- Closes the screw opening at a robot's elbow and lets a cable conduit out on the elbow axis.
- Datum: a flat seat on the link arm, square to that axis, Ø248, with a Ø208 opening. Four M5 threads lie on Ø228.
- The cover should carry on the link arm's curved outer surface. That surface lies 26 mm above the seat at the axis and climbs to about 65 mm on the shoulder side.
- A corrugated conduit, Ø46, leaves along the axis. It turns through 155° with the forearm and must not pull out.
- It comes off for access to the elbow screws.
- No load beyond the conduit and an occasional knock; dust, indoors; painted like the arm.
- 150 a year.

The outside is a free-form surface that has to meet a casting, and only 150 are needed. Powder printing in PA12 gives that shape without a mould and is tough enough for knocks.

The cover is a Ø246 disc cut from the link arm's own surface, so it fills the Ø248 seat with 1 mm of gap all round. The crown is 4 mm thick. Round the edge a solid rim, 17 mm wide, rests on the seat and carries the screws. Each M5 head sits in a 10 mm pocket with 12 mm of plastic under it, so nothing stands out of the surface.

In the middle a neck with a 46 mm bore and a 5 mm wall guides the conduit. A rib 1 mm high snaps into a corrugation. It holds the conduit lengthwise while the forearm turns it. As drawn, though, the bore has no play on the Ø46 conduit, and print tolerance and paint can take another 0.5 mm off it, so the conduit can bind as it turns. Before the cover is made, the bore must be opened to 47 mm, with the rib's edge left at Ø44.

CAD program (CadQuery, mm):

```python
"""Elbow cover. Cut from the link arm's skin; its neck takes the thin conduit.

Drawn in its place on the arm: the origin is on the shoulder axis, the elbow axis runs along y at x = 1350,
and the seat lies at y = -232, with the outside toward -y.
"""

import math
import cadquery as cq

LINK_LENGTH = 1350
DRAFT = 2
LINK_ROWS = [(0, -250, -142, -170, 170, 36, 10), (165, -332, -143, -163, 163, 52, 14), (370, -372, -155, -138, 138, 56, 28), (700, -384, -172, -118, 118, 54, 34),
             (1050, -356, -148, -124, 124, 54, 30), (1200, -308, -100, -148, 148, 54, 16), (LINK_LENGTH, -258, -97.5, -165, 165, 54, 10)]
LINK_SECTIONS = 46  # the link arm bends sharply ahead of the elbow, and must run flat over the whole A3 seat
ELBOW_MOUTH, COVER_D, COVER_SEAT, COVER_CIRCLE = 208, 246, -232, 228
THIN_HOSE_D = 46
CONDUIT_RIB = 1


def rounded(x, corners):
    """A closed outline across x from (y, z, radius) corners; the first corner is sharp."""
    points = [cq.Vector(y, z) for y, z, _ in corners]
    outline = cq.Workplane("YZ", origin=(x, 0, 0)).moveTo(points[0].x, points[0].y)
    for k in range(1, len(points)):
        p, r = points[k], corners[k][2]
        if not r:
            outline = outline.lineTo(p.x, p.y)
            continue
        a, b = (points[k - 1] - p).normalized(), (points[(k + 1) % len(points)] - p).normalized()
        half = a.getAngle(b) / 2
        start, end = p + a * (r / math.tan(half)), p + b * (r / math.tan(half))
        middle = p + (a + b).normalized() * (r / math.sin(half) - r)
        outline = outline.lineTo(start.x, start.y).threePointArc((middle.x, middle.y), (end.x, end.y))
    return outline.close()


def slice_of(y0, y1, z0, z1, low, high):
    """Corners of a cast section across x, drafted both ways from z = 0. Its two radii lie at the ends of the joint's axis."""
    top, under = (abs(z) * math.tan(math.radians(DRAFT)) for z in (z1, z0))
    return [(y1, 0, 0), (y1 - top, z1, high), (y0 + top, z1, low), (y0, 0, 0), (y0 + under, z0, low), (y1 - under, z0, high)]


def eased(rows, start, end, count):
    """Rows at even steps from start to end, on curves through the given ones that run level into both joints."""
    rates = [[(v - u) / (b[0] - a[0]) for u, v in zip(a, b)] for a, b in zip(rows, rows[1:])]
    slopes = [[0] * 7, *([2 * p * q / (p + q) if p * q > 0 else 0 for p, q in zip(a, b)] for a, b in zip(rates, rates[1:])), [0] * 7]
    for i in range(count):
        x = start + (end - start) * i / (count - 1)
        k = min(sum(r[0] <= x for r in rows), len(rows) - 1) - 1
        h = rows[k + 1][0] - rows[k][0]
        t = (x - rows[k][0]) / h
        yield [x] + [(1 + 2 * t) * (1 - t) ** 2 * a + t * (1 - t) ** 2 * h * p + t * t * (3 - 2 * t) * b + t * t * (t - 1) * h * q
                     for a, b, p, q in zip(rows[k], rows[k + 1], slopes[k], slopes[k + 1])][1:]


def link_skin():
    """The link's outer body: a loft through its rows, and half a drum round the elbow."""
    sections = [rounded(x, slice_of(*row)).val() for x, *row in eased(LINK_ROWS, 0, LINK_LENGTH, LINK_SECTIONS)]
    drum = rounded(LINK_LENGTH, slice_of(*LINK_ROWS[-1][1:])[:4]).revolve(180, (0, 0, 0), (1, 0, 0))
    return cq.Workplane(obj=cq.Solid.makeLoft(sections)).union(drum)


def conduit_rib(d, start):
    """Snaps into a corrugation of the conduit, which can still swivel"""
    r = d / 2
    return [(r, start), (r - CONDUIT_RIB, start + 0.5), (r - CONDUIT_RIB, start + 2), (r, start + 5)]


def seat(height=0):
    """A workplane on the cover's seat, or above it toward the outside."""
    return cq.Workplane("XZ", origin=(LINK_LENGTH, COVER_SEAT - height, 0))


skin = link_skin()
hollow = skin.translate((0, 4, 0)).intersect(
    seat(-1).circle((ELBOW_MOUTH + 4) / 2).circle((THIN_HOSE_D + 10) / 2).extrude(91)
)

rib_profile = [(THIN_HOSE_D / 2 + 1, 15), *conduit_rib(THIN_HOSE_D, 15), (THIN_HOSE_D / 2 + 1, 20)]
rib = (
    cq.Workplane("XY", origin=(LINK_LENGTH, COVER_SEAT, 0))
    .polyline([(r, -h) for r, h in rib_profile])
    .close()
    .revolve(360, (0, 0, 0), (0, 1, 0))
)

screw_holes = seat(-1).polarArray(COVER_CIRCLE / 2, 45, 360, 4).circle(2.8).extrude(13)
head_holes = seat(12).polarArray(COVER_CIRCLE / 2, 45, 360, 4).circle(5).extrude(78)

cover = (
    skin.intersect(seat().circle(COVER_D / 2).circle(THIN_HOSE_D / 2).extrude(90))
    .cut(hollow)
    .union(rib)
    .cut(screw_holes)
    .cut(head_holes)
)

result = cover
```
